Design the upright on each side of a sweeper's rear door. One drawing for both sides would save a jig; we build 300 posts a year.

Heights are from the top of the frame's rear cross member, on which the post stands. A 30 mm square rail for the suction hood meets the inner face, its top at 913 mm, and loads the post with up to 1,500 N, up or down. The left post carries two door hinges on its inner face, centred at 280 and 730 mm, each with two M6 screws 68 mm apart. The right post carries the lock there, centred at 505 mm, with two M6 screws 52 mm apart. All these screws lie 18 mm ahead of the post's rear face. Into the rear face itself go M6 screws for skirt and tail cover, at 70, 180, 580 and 870 mm.

Every screw here ends in a hollow post that nobody can reach into, so each gets a 9 mm hole for an M6 blind rivet nut.

To make one drawing serve both sides, I put the hinge holes in one side wall, at 246, 314, 696 and 764 mm, and the lock holes in the opposite wall, at 479 and 531 mm. On the left the first wall faces the door, on the right the second; the other set stays empty. Both rows sit 3 mm off the middle, which puts them 18 mm from the rear face. The four holes for skirt and tail are on the rear face's centre line.

The section is 30 × 30 × 2 box tube in S235, the same width as the rail it meets, and 913 mm long so that both end level. The load is small: 1,500 N on about 195 mm² at a hole is 8 MPa, and its 30 mm offset, from the middle of the rail to the post's axis, adds about 33 more, against a yield strength of 235. Stock tube is sawn, drilled in a jig, welded in and powder coated.

The part in FreeCAD (millimetres):

```python
"""Rear post. Drilled for the hinges on one side and for the lock on the other, so that it serves either hand."""

import FreeCAD as App
import Part
from FreeCAD import Vector

BOND = 3
FLAP = (497, 715, 1006, 1189)  # y0, y1, z0, z1 of the water flap
HATCH = (1031, 1494, 820, 1200)  # service hatch
DOOR_HINGE_Z = (700, 1150)
HINGE_SCREWS = 68
CATCH_SCREWS = 52
CATCH_Z = {"door": sum(DOOR_HINGE_Z) / 2, "water flap": sum(FLAP[2:]) / 2, "hatch": sum(HATCH[2:]) / 2}
TAIL_SCREW_Z = (600, 1000, 1290)
CAGE = (30, 30, 2)
RAIL_TOP = 420
HEADER_Z = 1288
SKIRT_SCREW_Z = 490
HOOD_FLOOR = HEADER_Z + 45
RIVET_NUT = {3: (5, 9), 5: (7, 11), 6: (9, 13), 8: (11, 16)}  # blind rivet nuts for tubes and closed pods: hole, length


def rounded_bar(width, height, length, radius):
    """Along z from 0, with its long edges rounded."""
    bar = Part.makeBox(width, height, length, Vector(-width / 2, -height / 2, 0))
    long_edges = [e for e in bar.Edges if abs(e.CenterOfMass.z - length / 2) < 0.01]
    return bar.makeFillet(radius, long_edges)


def hole(piece, at, way, d, depth):
    """Drills the piece that is being built."""
    return piece.cut(Part.makeCylinder(d / 2, depth, at, way))


def box_tube(size, length, holes=()):
    """Along z from 0. holes: (wall, z, diameter), and y if it is off the middle; the wall is "+x", "-x", "+y" or "-y", or "x" or "y" for a hole right through."""
    width, height, wall = size
    tube = rounded_bar(width, height, length, 2 * wall)
    tube = tube.cut(rounded_bar(width - 2 * wall, height - 2 * wall, length, wall))
    for side, z, d, *y in holes:
        out = Vector(width, 0, 0) if "x" in side else Vector(0, height, 0)
        out = out * (-0.5 if "-" in side else 0.5)
        tube = hole(tube, out + Vector(0, sum(y), z), out * -1, d, 2 * out.Length if len(side) == 1 else wall)
    return tube


def catch_holes(wall, z, *y):
    return [(wall, z + s * CATCH_SCREWS / 2, RIVET_NUT[6][0], *y) for s in (1, -1)]


HINGE_HOLES_Z = [z + s * HINGE_SCREWS / 2 for z in DOOR_HINGE_Z for s in (1, -1)]

holes = [("-x", z - RAIL_TOP, RIVET_NUT[6][0], -BOND) for z in HINGE_HOLES_Z] + [("+y", z - RAIL_TOP, RIVET_NUT[6][0]) for z in (SKIRT_SCREW_Z, *TAIL_SCREW_Z)]

result = box_tube(CAGE, HOOD_FLOOR - RAIL_TOP, holes + catch_holes("+x", CATCH_Z["door"] - RAIL_TOP, -BOND))
Part.show(result)
```
